Each tail rotor blade of our helicopter hangs in a holder that turns on a fixed spindle to change its pitch. Two per aircraft, 200 a year.

Distances run outward along the spindle from the rotor's shaft:
- Ball bearings 5 x 10 x 3 at 7.5 to 10.5 and 15.7 to 18.7.
- A 0.3 mm shim, then a thrust bearing 5 x 10 x 4 at 19 to 23. It takes the blade's pull from the second bearing's outer ring. The spindle's screw head ends at 25.8.
- Blade root: 10.16 thick over its bushes, 15 wide, with a round end starting at 29 and a 3 mm bolt at 36.5.
- Pitch link: a ball at 13, with its centre 10.8 to the side of the axis, in the blade's plane. Its foot lies 4.3 below the centre and takes an M2 screw.

The rated pull is 500 N at 5,250 rpm. Keep it small and light, as its own mass adds to the pull.

At 5,250 rpm every gram counts, so I keep to a 14 mm bar of 7075-T6, turned and then slotted. The part is 35.8 mm long.

Both bearings are pressed into 9.99 mm seats. Between them a web with a 5.6 mm bore clears the spindle. The web's outer face pushes on the second bearing's ring, and so on the thrust bearing: 500 N on about 22 mm² is 23 MPa. The outer seat runs on to the end, so the second bearing, the thrust bearing and the screw go in from the blade's side.

The fork starts at 27 with a 10.2 mm gap for the bushed root. Flats 13 mm apart seat the bolt's head and nut and leave cheeks 1.4 mm thick. The bolt's plain shank is 12.5 mm long, so it fills the cheek under the head but only 0.9 mm of the one under the nut. There it bears with 250 / (3 x 0.9) = 93 MPa, far below the 500 MPa or so at which 7075-T6 yields.

A side flat 6.5 mm from the axis puts the link's ball at its 10.8 mm. The M2 thread below it has 3.7 mm of metal before it meets the bore.

The part in FreeCAD (millimetres):

```python
"""Tail grip."""

import FreeCAD as App
import Part
from FreeCAD import Vector

PRESS = 0.01
X = Vector(1, 0, 0)
Y = Vector(0, 1, 0)
Z = Vector(0, 0, 1)
SIDES = (1, -1)  # the fork's two cheeks, along y
BOLTS = {"Tail blade bolt": (3, 12.5, 3, 18)}  # plain shank and its length, thread, whole length
SMALL_BALL = (5.5, 2, 3, 4.3, 2.5, 8, 2.2)
TAIL_GRIP_BEARING = (5, 10, 3)
TAIL_FORK_AT = 27
TAIL_FORK_GAP = 10.2
TAIL_FLATS = 13
TAIL_BOLT_R = 36.5
TAIL_GRIP = [(14, 7.2, 43)]
TAIL_GRIP_SEAT = TAIL_GRIP_BEARING[1] - PRESS
TAIL_GRIP_BORE = [(TAIL_GRIP_SEAT, 7.2, 10.5), (8.5, 10.5, 11), (5.6, 11, 15.2), (8.5, 15.2, 15.7), (TAIL_GRIP_SEAT, 15.7, TAIL_GRIP[0][2])]
TAIL_BOLT = BOLTS["Tail blade bolt"][0]
TAIL_BALL_AT = (13, TAIL_FLATS / 2 + SMALL_BALL[3])


def stepped(steps, way=1, edge=0.3):
    """The (r, z) line along steps of (diameter, from, to), with its free edges broken; way is -1 for a bore, of which only the mouths are broken."""
    line = []
    for k, (d, a, b) in enumerate(steps):
        for z, other, inward in ((a, k - 1, 1), (b, k + 1, -1)):
            drop = (d - steps[other][0]) / 2 * (way > 0) if 0 <= other < len(steps) else 1
            c = min(edge, drop / 2)
            line += [(d / 2 - way * c, z), (d / 2, z + inward * c)][::inward] if drop > 0 else [(d / 2, z)]
    return line


def turned(outside, bore):
    """The half section of a turned piece."""
    points = [Vector(r, 0, z) for r, z in stepped(outside) + stepped(bore, -1)[::-1]]
    return Part.Face(Part.makePolygon(points + points[:1]))


def block(x, y, z):
    """A box between two values on each axis."""
    corner = Vector(min(x), min(y), min(z))
    return Part.makeBox(abs(x[1] - x[0]), abs(y[1] - y[0]), abs(z[1] - z[0]), corner)


def about(size):
    return (-size / 2, size / 2)


def forked_grip(outside, bore, fork_at, gap, flats, bolt_at, bolt):
    end = outside[-1][2]
    grip = turned(outside, bore).revolve(Vector(0, 0, 0), Z, 360)
    grip = grip.cut(block(about(30), about(gap), (fork_at, end)))
    for s in SIDES:
        grip = grip.cut(block(about(30), (s * flats / 2, s * 15), (bolt_at - 1.3 * bolt - 1, end)))
    return grip.cut(Part.makeCylinder(bolt / 2, 30, Vector(0, -15, bolt_at), Y))


def make_tail_grip():
    grip = forked_grip(TAIL_GRIP, TAIL_GRIP_BORE, TAIL_FORK_AT, TAIL_FORK_GAP, TAIL_FLATS, TAIL_BOLT_R, TAIL_BOLT)
    grip = grip.cut(block((TAIL_FLATS / 2, 8), about(10), (TAIL_GRIP[0][1], TAIL_BALL_AT[0] + 5)))
    grip = grip.cut(Part.makeCylinder(SMALL_BALL[1] / 2, TAIL_FLATS / 2, Vector(TAIL_FLATS / 2, 0, TAIL_BALL_AT[0]), -X))
    return grip.removeSplitter()


result = make_tail_grip()
Part.show(result)
```
